The copper neck of a long robot welding torch is soft, and its insulating sleeve is easily cut. The straight run needs armour that also stiffens it. Positions run from the neck's rear end, in mm.

- Neck: copper tube 14 × 1.5, straight to 624, then bent.
- Sleeve on it: silicone on glass braid, 15.6 across, 0.8 thick, from 29 onward. The armour slides over it from the rear and must not shift afterwards.
- Live collet: shoulder at 28. The armour must stay insulated from it.
- Insulating bush: 18.1 bore, from 28 to 66; beyond it a crimped ferrule for an 18 diameter, from 66 to 78.
- Spatter, heat and knocks against plate edges.
- 200 a year.

Bush and ferrule call for 18 mm outside, and the sleeve for a little over 15.6 mm inside. Standard stainless tube of 18 × 1 mm fits both: its 16 mm bore slides over the sleeve with 0.2 mm all round. Stainless 304 stands heat and spatter, and it does most of the stiffening: by E × I the jacket has about 3.7 × 10⁸ N mm² against the copper's 1.4 × 10⁸.

It is sawn to 588 mm. That starts it 6 mm ahead of the live collet's shoulder and ends it 2 mm before the bend.

Once in place, the last 10 mm are swaged down to a 15.2 mm bore, which squeezes the sleeve by 0.2 mm all round and holds the jacket without a screw or a weld near the insulation. A 0.5 mm countersink at that end keeps the edge from cutting the sleeve.

The model, in build123d:

```python
"""Neck jacket. Z runs forward from its own rear end, which lies 34 mm ahead of the neck's.
TUBE_X (the neck's rear end) and JACKET_X (the jacket's two ends) are counted from the robot's bend axis."""

from build123d import *

LEAD = 0.5  # lead-in chamfer
TUBE_X = 396
TUBE_RUN = 624
JACKET_D, JACKET_WALL, JACKET_X = 18, 1, (430, TUBE_X + TUBE_RUN - 2)
JACKET_L = JACKET_X[1] - JACKET_X[0]
SWAGE_D, SWAGE_BORE, SWAGE_L, SWAGE_RAMP = 17.3, 15.2, 10, 3  # the jacket's far end is swaged on the sleeve after fitting


def section(outside, bore=(), lead=0):
    """Half the section of a round piece as (radius, z), anticlockwise, with its square outer corners broken."""
    bore = bore or [(0, outside[0][1]), (0, outside[-1][1])]
    start = [(0, outside[0][1])] if bore[0][1] > outside[0][1] else []
    points = [Vector(d / 2, z) for d, z in [*start, *outside, *bore[::-1]]]
    broken = []
    for a, b, c in zip(points[-1:] + points, points, points[1:] + points[:1]):
        before, after = (b - a).normalized(), (c - b).normalized()
        size = min(lead, (b - a).length * 0.3, (c - b).length * 0.3)
        broken += [b - before * size, b + after * size] if lead and b.X and before.cross(after).Z > 0.99 else [b]
    return [(p.X, p.Y) for p in broken]


def turned(outside, bore=(), lead=0, plane=Plane.XY):
    """A solid of revolution from lists of (diameter, z)."""
    with BuildPart() as part:
        with BuildSketch(Plane.XZ):
            Polygon(*section(outside, bore, lead), align=None)
        revolve(axis=Axis.Z)
    return part.solid().moved(plane.location)


land = JACKET_L - SWAGE_L
walls = [[(d, 0), (d, land - SWAGE_RAMP), (swaged, land), (swaged, JACKET_L)] for d, swaged in ((JACKET_D, SWAGE_D), (JACKET_D - 2 * JACKET_WALL, SWAGE_BORE))]
with BuildPart() as jacket:
    add(turned(*walls))
    chamfer(jacket.edges().group_by(Axis.Z)[-1].sort_by(SortBy.RADIUS)[0], LEAD)

result = jacket.part
```
